Here is a small clamping job at the end of a fibre cable. Aramid yarn must be held on a brass spigot 3.0 mm in diameter and 4 mm long. Directly behind it, the cable's 3.0 mm jacket must be held on a stem 2.2 mm in diameter and 3 mm long.

The yarn can see 125 N if the cable snags; the fibres inside the brass must not be crushed. A rubber boot slides over the finished joint. Its bore is 4.3 mm at the front of the spigot and narrows to about 4.1 mm at the end of the stem. The joint is permanent and made on the bench, 100,000 times a year.

A single thin tube can hold both yarn and jacket in one press stroke. It is cut 7 mm long from C260 brass, which is soft enough to form without splitting, and is shown here as crimped.

A stepped hexagon die gives it two sizes. Over the spigot it closes to 3.5 mm across flats with a 3.0 mm bore, the spigot's own size; the thin layer of yarn, not drawn, is clamped hard against solid brass. Over the stem it closes to 3.2 mm with a 2.7 mm bore, which squeezes the jacket by 0.3 mm. A 0.5 mm slope joins the two steps. The brass inside takes the crimping force, not the fibres.

The wall is 0.25 mm at the flats. The larger hexagon measures 4.04 mm across its corners and still passes inside the boot.

The part in FreeCAD (millimetres):

```python
"""Crimp ring."""

import math

import FreeCAD as App
import Part
from FreeCAD import Vector

CABLE_D = 3
SPIGOT_L = 4
STEM_L = 3
RING_AF = 3.5
RING_L = SPIGOT_L + STEM_L
JACKET_SQUEEZE = 0.3

steps = [(0, 0), (SPIGOT_L, 0), (SPIGOT_L + 0.5, JACKET_SQUEEZE), (RING_L, JACKET_SQUEEZE)]

# as crimped: on the yarn over the spigot, then tighter on the jacket over the stem
hexagons = []
for z, squeeze in steps:
    r = (RING_AF - squeeze) / 2 / math.cos(math.pi / 6)
    corners = [Vector(r * math.cos(i * math.pi / 3), r * math.sin(i * math.pi / 3), z) for i in range(6)]
    hexagons.append(Part.makePolygon(corners + corners[:1]))
ring = Part.makeLoft(hexagons, True, True)

profile = [
    Vector(0, 0, 0),
    *[Vector((CABLE_D - squeeze) / 2, 0, z) for z, squeeze in steps],
    Vector(0, 0, RING_L),
    Vector(0, 0, 0),
]
bore = Part.Face(Part.makePolygon(profile)).revolve(Vector(0, 0, 0), Vector(0, 0, 1), 360)

result = ring.cut(bore)
Part.show(result)
```
